- Turns one half of a pool robot's scrubbing brush, and carries its outer end.
- Datum: inner face of the idler gear that drives it, on the brush's axis; outboard positive.
- Idler: 18 teeth, module 1.5, 20°, from 0 to +8, its axis 25.5 mm away.
- Chassis bush: from -22 to -0.5, bore 17.44 mm at the outer end, narrowing inward by 0.6° a side.
- Brush end: a hexagonal hole from -28 to -40, 14.3 across flats at the outer end, narrowing inward by 0.6° a side. It must slide apart for service.
- A fixed 10 mm axle runs through the brush and ends at -25. A washer there, 12 across and 1 thick, must keep this part from coming out, with a little end play. A driver has to reach its screw from outboard.
- Front wheel, fitted after this part: its web begins at +10 and may rock 0.8 mm nearer; its drum passes 15.6 mm from the brush's axis.
- 66 rpm; up to 1.9 N m if the brush jams.
- Sandy water, no grease.
- Two a robot, 40,000 a year.

With the idler's 18 teeth and 25.5 mm between axes, this gear gets 16 teeth. A jam puts 1.9/0.012 = 158 N on them. With the usual form factor that would be 158/(8 x 1.5 x 0.295) = 45 MPa at the root, but this factor is for rounded roots. Sharp roots would leave the teeth only 2.16 mm thick there. A load at the tip pushes a tooth sideways with 143 N, 3.17 mm above such a root: 6 x 143 x 3.17/(8 x 2.16²) = 73 MPa, over acetal's yield of about 60. So the roots are rounded to a radius of 0.8 mm. That still clears the idler's tips, and leaves 6 x 143 x 2.7/(8 x 2.34²) = 53 MPa. This is under the yield, but only for the moments until the drive stops, so the gear has no recess: its rim stays solid down to the bore.

Everything lies on one axis, stepped down inward. The teeth come first, then a 17 mm shank that runs in the bush, then a hexagon of 14 mm, 12 long, that slides into the brush's end. A 10.3 mm hole lets the fixed axle through.

From outboard the shank is bored 12.6 mm, which takes the washer and a driver. The bore's floor ends 0.5 mm short of the washer, so the gear can't leave and isn't clamped. Acetal needs no grease in water, and injection moulding makes all steps in one shot.

The model, in FreeCAD:

```python
"""Brush gear. z is its axis and points outboard; z = 0 lies at the inner edge of the robot's track, 7 mm inboard of the brief's datum."""

import math
import FreeCAD as App
import Part
from FreeCAD import Vector

UP = Vector(0, 0, 1)
DOWN = Vector(0, 0, -1)
FINE = 0.6
WALL = 3.5
PLAY = 0.3
TRACK_X = 152
WEB_Z = 17  # the wheel's web, from the track's inner edge
END_PLAY = 0.5
MODULE, BACKLASH, FACE = 1.5, 0.3, 8
BRUSH_TEETH = 16
ROOT_R = 0.8  # rounds the teeth's roots, which would yield in a jam if they were sharp
WEB_GAP = 2  # between the gears and the wheel's web, which may rock 0.8 on its bearing
GEAR_Z = WEB_Z - FACE - WEB_GAP
SHANK_D = 17
SHANK_BORE = 12.6
BRUSH_TO = 128
BRUSH_HEX = 14
ROD_D = 10
ROD_HALF = 134


def lean(length, angle=FINE):
    """What a drafted face gains over that length."""
    return length * math.tan(math.radians(angle))


def boss(d, at, length, way=UP, angle=FINE):
    """A drafted round, d across at its root, that narrows along way."""
    return Part.makeCone(d / 2, d / 2 - lean(length, angle), length, at, way)


def polar(r, angle):
    return r * math.cos(math.radians(angle)), r * math.sin(math.radians(angle))


def gear(teeth, z):
    """The outline of involute teeth at height z, one on the x axis."""
    r, pressure = MODULE * teeth / 2, math.radians(20)
    base, root, tip = r * math.cos(pressure), r - MODULE * 1.25, r + MODULE
    start, thick = max(base, root), math.pi * MODULE / 2 - BACKLASH / 2

    def flank(radius, side, k):
        roll = math.acos(min(base / radius, 1))
        half = thick / (2 * r) + math.tan(pressure) - pressure - math.tan(roll) + roll
        return Vector(*polar(radius, k * 360 / teeth + side * math.degrees(half)), z)

    edges = []
    for k in range(teeth):
        if start > root:
            edges.append(Part.makeLine(flank(root, -1, k), flank(start, -1, k)))
        edges.append(Part.Arc(*(flank(radius, -1, k) for radius in (start, (start + tip) / 2, tip))).toShape())
        edges.append(Part.makeLine(flank(tip, -1, k), flank(tip, 1, k)))
        edges.append(Part.Arc(*(flank(radius, 1, k) for radius in (tip, (start + tip) / 2, start))).toShape())
        if start > root:
            edges.append(Part.makeLine(flank(start, 1, k), flank(root, 1, k)))
        edges.append(Part.makeLine(flank(root, 1, k), flank(root, -1, k + 1)))
    return Part.Face(Part.Wire(edges))


def shank(to, floor):
    """A gear's hollow shank from the gear in to z = to, and its bore, which ends at z = floor."""
    top = GEAR_Z + FACE
    return (boss(SHANK_D + 2 * lean(GEAR_Z), Vector(0, 0, GEAR_Z), GEAR_Z - to, DOWN),
            boss(SHANK_BORE + 2 * lean(top - floor), Vector(0, 0, top), top - floor, DOWN))


def hexagon(flats, z, length):
    """Narrows downward from z."""
    def outline(across, height):
        r = across / 2 / math.cos(math.radians(30))
        return Part.makePolygon([Vector(*polar(r, 60 * (k % 6)), height) for k in range(7)])

    return Part.makeLoft([outline(flats, z), outline(flats - 2 * lean(length), z - length)], True, True)


shoulder = BRUSH_TO + WALL - TRACK_X
outside, bore = shank(shoulder, ROD_HALF - END_PLAY - TRACK_X)

brush_gear = gear(BRUSH_TEETH, GEAR_Z).extrude(UP * FACE)
upright = [e for e in brush_gear.Edges if e.BoundBox.ZLength > FACE / 2]
upright.sort(key=lambda e: math.hypot(e.CenterOfMass.x, e.CenterOfMass.y))
brush_gear = brush_gear.makeFillet(ROOT_R, upright[:2 * BRUSH_TEETH])  # the innermost edges, two to a gap
brush_gear = brush_gear.fuse([outside, hexagon(BRUSH_HEX, shoulder, 12)]).removeSplitter()
brush_gear = brush_gear.cut([bore, boss(ROD_D + PLAY + 2 * lean(12), Vector(0, 0, shoulder - 12), 16)])

result = brush_gear.removeSplitter()
Part.show(result)
```
